On a robot that circles pallets, a feeler wheel hangs on an upright steel spindle, and its height is set by hand to suit the load. This part joins the spindle to the end of a horizontal steel tube, 60 mm wide and 40 mm high, to which it is welded; the tube ends 30 mm short of the spindle's axis. The spindle is 24.9 mm in diameter, with stops 140 mm apart above and below, and must slide 80 mm between them. The wheel, spindle and knob weigh about 4.5 kg and must stay where they are set by a hand-tightened M10 knob screw on the side away from the tube. A pallet can push the wheel sideways with 300 N, up to 200 mm below the tube's centreline. 200 a year.

Stops 140 mm apart and 80 mm of travel leave 60 mm for the guide, so a 60 mm cube fits. It also matches the tube's width and gives a flat face to weld to. It is sawn from square S235 bar, which welds well, and is coated with the arm. The bore and the thread must be masked for this: a coat of 0.06 mm a side would take 0.12 mm off the bore, more than the spindle's play, and the spindle would not go in.

The upright bore is 25 mm, 0.1 over the spindle. At the lowest setting a 300 N push makes 60 N m; carried over the 60 mm bore, that is about 1.5 kN at each end, and at most some 4 MPa on the metal.

The M10 thread runs from the outer face into the bore through 17.5 mm of steel, 1.75 times its diameter. Tightened by hand to 3 N m, the screw presses with about 1.5 kN. Friction on both sides of the spindle then holds some 300 N, well above the 45 N of weight.

The part in FreeCAD (millimetres):

```python
"""Spindle clamp."""

import FreeCAD as App
import Part
from FreeCAD import Vector

CLAMP_SIZE = 60

corner = Vector(-CLAMP_SIZE / 2, -CLAMP_SIZE / 2, -CLAMP_SIZE / 2)
clamp = Part.makeBox(CLAMP_SIZE, CLAMP_SIZE, CLAMP_SIZE, corner)

spindle_hole = Part.makeCylinder(25 / 2, 2 * CLAMP_SIZE, Vector(0, 0, -CLAMP_SIZE))
side_hole = Part.makeCylinder(10 / 2, CLAMP_SIZE, Vector(0, 0, 0), Vector(1, 0, 0))

result = clamp.cut(spindle_hole).cut(side_hole)
Part.show(result)
```
